- Closes one end of a sheet-metal electrical box and lets up to 14 cables in.
- Datum: outside of the box's back wall, at mid-height; x toward the lid, y up.
- Box body: 2 mm sheet, folded with 2 mm inside radii. Inside it measures x = 2 to 158 and y = ±183; the end is joined to it for good. Its front lips reach in to y = ±161, and the removable lid lies on them at x = 160.
- Devices: on a plate whose face is at x = 16; apart from one switch they reach x = 88. Cables must cross above them.
- Entry strip: rubber, for an opening of 28 x 312 mm with 6 mm corners; its groove grips 2 mm sheet.
- Dust must stay out; the box is under slight overpressure.
- 40 a year.

The free choice is where the entry strip goes. Set close to the lid, centred at x = 135, its opening starts at x = 121. That is 33 mm above these devices, so cables run across and drop to their terminals. It still leaves an 11 mm strip of sheet toward the lid and 27 mm above and below.

One long opening replaces fourteen round holes. The rubber seals each cable by itself, and the sheet doesn't change if a cable does.

DC01 of 2 mm suits the strip's groove and welds to a body of the same gauge without burning through. Apart from its tongue, the blank is 155.5 x 365.5 mm with 2 mm corners, so it follows the folds between back wall and front lips. The full inside size of 156 x 366 mm would have no play and wouldn't drop in; this leaves 0.25 mm a side, which an unbroken weld closes. It is laser cut and stays flat. It is painted after welding, so the seams are covered too.

Toward the lid, a tongue 321 mm wide reaches x = 160, flush with the lips. An end that stopped behind the lips, at x = 158, would leave a slot of 2 x 322 mm between them; dust would get in there whenever the overpressure is off. The weld also closes the 0.5 mm on either side of the tongue. A straight bar across the lips sets the tongue flush before welding, and any weld that stands above them is ground off, so that nothing holds the lid up.

The part in FreeCAD (millimetres):

```python
"""Box end."""

import FreeCAD as App
import Part
from FreeCAD import Vector

BOX_DEPTH = 160
BOX_H = 370
BOX_T = 2
PLAY = 0.25  # on each side, so that the end drops into the folded body
TONGUE_W = 321  # fills the space between the body's front lips, up to the lid
STANDOFF_L = 12
CHASSIS_T = 4
CHASSIS_FACE = STANDOFF_L + CHASSIS_T
ENTRY_SLOT = (28, 312)
ENTRY_OUT = 119


def rounded_plate(x, length, width, radius):
    box = Part.makeBox(length, width, BOX_T, Vector(x - length / 2, -width / 2, -BOX_T / 2))
    corners = [e for e in box.Edges if e.BoundBox.ZLength > BOX_T / 2]
    return box.makeFillet(radius, corners)


end = rounded_plate(BOX_DEPTH / 2, BOX_DEPTH - 2 * BOX_T - 2 * PLAY, BOX_H - 2 * BOX_T - 2 * PLAY, BOX_T)
tongue = Part.makeBox(2 * BOX_T, TONGUE_W, BOX_T, Vector(BOX_DEPTH - 2 * BOX_T, -TONGUE_W / 2, -BOX_T / 2))
entry = rounded_plate(CHASSIS_FACE + ENTRY_OUT, *ENTRY_SLOT, 6)
end = end.fuse(tongue).removeSplitter().cut(entry)

result = end
Part.show(result)
```
